Design the moving half of a concealed hinge for a cabinet door of about 11 kg. Two hinges, 904 mm apart, carry the door, whose centre of mass is 243 mm from the pin axis; either may take all the weight, and their spacing can be 1 mm out. Only the hinges end the swing: at 143.5 degrees the door's side rim meets the fixed half 8.8 mm from the pin axis, and the door's free edge is 493 mm from that axis. A 5 mm pin drops in from above, through a fixed knuckle 30 mm high. With the door shut, the fixed half's arm, equally high, runs from this knuckle along the skin to 17 mm from the axis, then turns back to the frame. The pin axis runs 5.15 mm behind the inside of the door's skin, to which this half is attached, and the skin is free for 50 mm from the axis and 100 mm in height. The yearly need is 4,000.

With 110 N of weight and a centre 243 mm out, the hinges see a horizontal pair of forces of only 110 x 243 / 904 = 30 N while the door swings free. Stiffness and easy hanging decided the shape, but the load at the end of the swing is far greater.

I use 2.5 mm S235, laser-cut, with two knuckles curled to a 5.3 mm bore; the pin drops in with 0.3 mm of play. The curl brings the flat exactly 5.15 mm from the axis, so it lies on the skin and is spot-welded there.

The leaf is 62 mm high and reaches 42 mm from the axis. A gap between the knuckles takes the fixed one, and an 11 mm bridge beyond it keeps both bores in line. The gap has 0.2 mm above the fixed knuckle and 1.5 mm below. The door thus rests on an upper knuckle, and the lower play absorbs the error in hinge spacing.

The leaf alone is too weak to end the swing. A push of 50 N at the free edge of the fully open door gives 50 x 493 / 8.8 = 2,800 N at the pins, or 700 N on each of the four knuckles. At the curl's mean radius of 3.9 mm that is 2,730 Nmm on a section of 14.5 x 2.5² / 6 = 15.1 mm³, or 181 N/mm²; the tight curve and the direct pull raise it to about 250 N/mm² at the bore, above the 235 N/mm² yield of S235, and the curl starts to open. A stronger leaf would not help, as the fixed half's arm, 2 mm thick, bends first: 50 x 493 / 2 = 12,300 Nmm on 30 x 2² / 6 = 20 mm³ is over 600 N/mm². I therefore ask the door's designer for a stay, which the door must get before the leaf is made: a cord some 560 mm long from the frame's top beam to the door, fixed 320 mm from the pin axis on both. It ends the swing at about 120 degrees and pulls at least 150 mm from that axis, as 320 x cos 60° = 160 mm leaves 10 mm for the depth of its fixings. The same push then loads the stay with 50 x 493 / 150 = 164 N. Even if one hinge took this and the push, 214 N in all, each knuckle would see 107 N and about 38 N/mm².

Powder coating follows with the door.

CAD program (FreeCAD, mm):

```python
"""Door leaf. The door hangs on the upper knuckle; the play under the frame leaf takes up the spacing of the two hinges."""

import math

import FreeCAD as App
import Part
from FreeCAD import Vector

SEAM = 0.2
KNUCKLE_R = 2.65
CURL = 290
T_LEAF = 2.5
LEAF_H, LEAF_PLAY, DOOR_LEAF = 30, 1.5, (42, 62)


def polar(r, angle):
    a = math.radians(angle)
    return Vector(r * math.cos(a), r * math.sin(a), 0)


r_out = KNUCKLE_R + T_LEAF
tip, middle = 270 - CURL, 270 - CURL / 2

# leaf and curled knuckle in one profile
inner_end = Vector(DOOR_LEAF[0], -KNUCKLE_R, 0)
inner_start = Vector(0, -KNUCKLE_R, 0)
outer_start = Vector(0, -r_out, 0)
outer_end = Vector(DOOR_LEAF[0], -r_out, 0)
profile = Part.Wire([
    Part.LineSegment(inner_end, inner_start).toShape(),
    Part.Arc(inner_start, polar(KNUCKLE_R, middle), polar(KNUCKLE_R, tip)).toShape(),
    Part.LineSegment(polar(KNUCKLE_R, tip), polar(r_out, tip)).toShape(),
    Part.Arc(polar(r_out, tip), polar(r_out, middle), outer_start).toShape(),
    Part.LineSegment(outer_start, outer_end).toShape(),
    Part.LineSegment(outer_end, inner_end).toShape(),
])
leaf = Part.Face(profile).extrude(Vector(0, 0, DOOR_LEAF[1]))
leaf.translate(Vector(0, 0, -DOOR_LEAF[1] / 2))

# room for the frame leaf
notch = Part.makeBox(
    DOOR_LEAF[0] - 1, 20, LEAF_H + LEAF_PLAY + SEAM,
    Vector(-10, -10, -LEAF_H / 2 - LEAF_PLAY),
)

result = leaf.cut(notch)
Part.show(result)
```
